On vertical runs, the handle of a busway breaker plug moves to the side wall of the box, and this pivot carries its turn of about 22° through the wall to the bail that throws the breaker; on horizontal runs it is only the bail's lower bearing. It runs greased in a boss of 18 mm bore that reaches 24.5 mm inward and 4.5 mm outward from the wall's outer face, and it goes in from outside, after the bail. The bail's 4 mm leg lies on the boss's inner end and the 3 mm handle sits 1 mm clear of the outer end, both with 14.2 mm square holes rounded at 18.2 mm; a 150 N pull acts on the handle 142 mm from the axis, in its swing or sideways, and 2,000 pivots a year are needed for dry indoor use.

The part is a round bearing with a drive at each end, so it is turned from free-cutting 11SMnPb30, and the squares are milled afterwards. Yellow zinc protects it.

The body is 17.9 mm, which leaves 0.1 mm to run in the bore. A full 14 mm square measures 19.8 mm over its corners and would not pass the boss. Here the corners end at the body's own diameter, so the hub slides in from outside and enters the waiting bail.

The flats leave shoulders about 2 mm wide, 30 mm apart, and each lever is clamped against one. The squares are 3.5 and 2.5 mm long, 0.5 mm less than the levers are thick, so a washer presses on the lever and not on the hub's end. One M6 thread runs right through and takes a screw from either side.

A sideways pull bends the outer square with 150 x 142 = 21,300 Nmm. Less its corners and bore, the square has a modulus of 425 mm³, which gives 50 MPa.

The part in CadQuery (millimetres):

```python
"""Side hub. The bail's lower pivot. On a vertical busway it takes the handle, long arm to the rear, under a spare screw"""

import cadquery as cq

HEAVY = 3
BAIL_T = 4
CHAMFER = 0.5
HUB_D = 18
SQUARE = 14
HUB_OUT, HUB_IN, RECESS = 5.5, 24.5, 0.5  # the hub's shoulders, and its ends below the levers' faces
outer = HEAVY
inner = BAIL_T

hub = (
    cq.Workplane("XY", origin=(0, 0, RECESS - HUB_IN - inner))
    .circle((HUB_D - 0.1) / 2)
    .extrude(HUB_IN + HUB_OUT + outer + inner - 2 * RECESS)
    .edges("%CIRCLE")
    .chamfer(CHAMFER)
    .faces(">Z")
    .workplane()
    .hole(6)
)

# square ends beyond the shoulders
for shoulder, depth in ((HUB_OUT, outer + inner), (-HUB_IN, -(outer + inner))):
    hub = hub.cut(
        cq.Workplane("XY", origin=(0, 0, shoulder))
        .rect(HUB_D + 2, HUB_D + 2)
        .rect(SQUARE, SQUARE)
        .extrude(depth)
    )

result = hub
```
